Two kinds of lead run round a desktop router, 4 mm and 2.4 mm thick, and they need holding down in six places, so 120 pieces a year. In four of them the clip sits on a 20 mm wide strip of slotted aluminium with an M3 nut in the middle. In the other two it sits on the flat end of a cable chain, 21 mm wide, again with one central screw, M3 or 2.9 mm, and must keep the chain's movement from tugging at the plugs. The leads lie 5.5 mm to either side of that screw. Their sheaths are soft and shouldn't be cut or crushed.

One shape covers all six places if it has a groove for each lead, so I give it both. A place with a single lead leaves the other groove empty.

Each groove is as wide as its lead but 0.3 mm shallower. Tightening the screw squeezes the sheath by that much and no more, because the clip then sits on the face. That holds against a pull without cutting in. The grip is 8 mm long.

The body is 19 mm across, so it stays within the 20 mm strip, and 6.7 mm thick, which suits an M3 x 12 screw into a slot nut. Between screw hole and thicker lead there is 1.8 mm of wall.

It is printed in PETG with the grooves upright, so that they come out smooth and need no support.

CAD program (OpenSCAD, mm):

```openscad
// Cable clip.

$fn = 96;

EDGE = 1;
M3_HOLE = 3.4;
SLOT_GRIP = 6.7;  // plastic under the head of an M3 x 12 that goes into a slot nut
CLIP_L = 19;
CLIP_W = 8;
CLIP_GROOVE = 5.5;
MOTOR_CABLE = 4;
SWITCH_CABLE = 2.4;
CABLE_PINCH = 0.3;
eps = 0.01;

// The clip seen from its side, with chamfered top edges.
module outline() {
    polygon([
        [-CLIP_L / 2, 0],
        [CLIP_L / 2, 0],
        [CLIP_L / 2, SLOT_GRIP - EDGE],
        [CLIP_L / 2 - EDGE, SLOT_GRIP],
        [-CLIP_L / 2 + EDGE, SLOT_GRIP],
        [-CLIP_L / 2, SLOT_GRIP - EDGE]
    ]);
}

// A round-topped groove, shallower than its cable by the pinch.
module groove(d) {
    hull()
        for (side = [-1, 1])
            translate([0, side * (d / 2 - CABLE_PINCH)])
                circle(d = d);
}

module cable_clip() {
    difference() {
        rotate([90, 0, 90])
            linear_extrude(height = CLIP_W, center = true)
                difference() {
                    outline();
                    translate([-CLIP_GROOVE, 0]) groove(MOTOR_CABLE);
                    translate([CLIP_GROOVE, 0]) groove(SWITCH_CABLE);
                }
        translate([0, 0, -eps])
            cylinder(d = M3_HOLE, h = SLOT_GRIP + 2 * eps);
    }
}

cable_clip();
```
